- Function: fixes a satellite antenna on top of a plain 20 mm tube mast.
- Antenna: 5/8-11 female thread, 23 mm deep, in a flat boss 29 mm across. Its underside must sit 17 mm above the mast's end.
- A cable plug hangs 24 mm down from the antenna; its near side is 19 mm from the axis, and fingers must turn it.
- The antenna is turned to suit its cable, then locked. It comes off for transport.
- Push on the antenna: 50 N, 35 mm above its underside.
- Sun, rain and dew. Two a year.

A thread above and a socket below on one axis make this a lathe job. I use 6061-T6, anodised black against the weather.

The body is 29 mm across, the same as the antenna's boss, which leaves 4.5 mm to the cable plug. It is 42 mm high: a socket 25 mm deep for the mast, and 17 mm of solid metal above it.

The stud is 21 mm long, so it can't bottom in the 23 mm thread before the shoulder seats. A relief 12.4 mm across lets the thread run out. The push gives 50 x 35 = 1.75 N m there, only 9 MPa.

The socket is 20.1 mm wide, an easy slide on the tube. One M4 set screw, 12 mm from the mouth, locks it at any angle. The wall there is 4.4 mm, about six turns of thread.

The part in CadQuery (millimetres):

```python
"""Antenna adapter, upright. z = 0 is the socket's mouth; the mast ends at z = 25, and the antenna's underside sits at z = 42."""

import cadquery as cq

LEAD_IN = 0.4  # chamfer at the mouth of a seat and the end of a shaft
MAST_SOCKET = 20.1
SOCKET_DEEP = 25
ADAPTER_SCREW = 4
ADAPTER_SCREW_Z = 12
ADAPTER_D = 29
ADAPTER_H = 42
POLE_THREAD = 25.4 * 5 / 8
POLE_L = 21
POLE_LEAD_IN = 1.6
POLE_RELIEF = 12.4
POLE_RELIEF_L = 4.6

# body
adapter = (
    cq.Workplane("XY")
    .circle(ADAPTER_D / 2)
    .extrude(ADAPTER_H)
    .faces(">Z")
    .edges()
    .chamfer(LEAD_IN)
)

# threaded pole above its relief
adapter = (
    adapter.faces(">Z")
    .workplane()
    .circle(POLE_RELIEF / 2)
    .extrude(POLE_RELIEF_L)
    .faces(">Z")
    .workplane()
    .circle(POLE_THREAD / 2)
    .extrude(POLE_L - POLE_RELIEF_L)
    .faces(">Z")
    .edges()
    .chamfer(POLE_LEAD_IN)
)

# the mast's socket
adapter = (
    adapter.faces("<Z")
    .workplane()
    .hole(MAST_SOCKET, SOCKET_DEEP)
    .faces("<Z")
    .edges(cq.selectors.RadiusNthSelector(0))
    .chamfer(LEAD_IN)
)

# tapped hole from outside into the socket
screw_hole = (
    cq.Workplane("YZ", origin=(0, 0, ADAPTER_SCREW_Z))
    .circle(ADAPTER_SCREW / 2)
    .extrude(ADAPTER_D / 2)
)

result = adapter.cut(screw_hole)
```
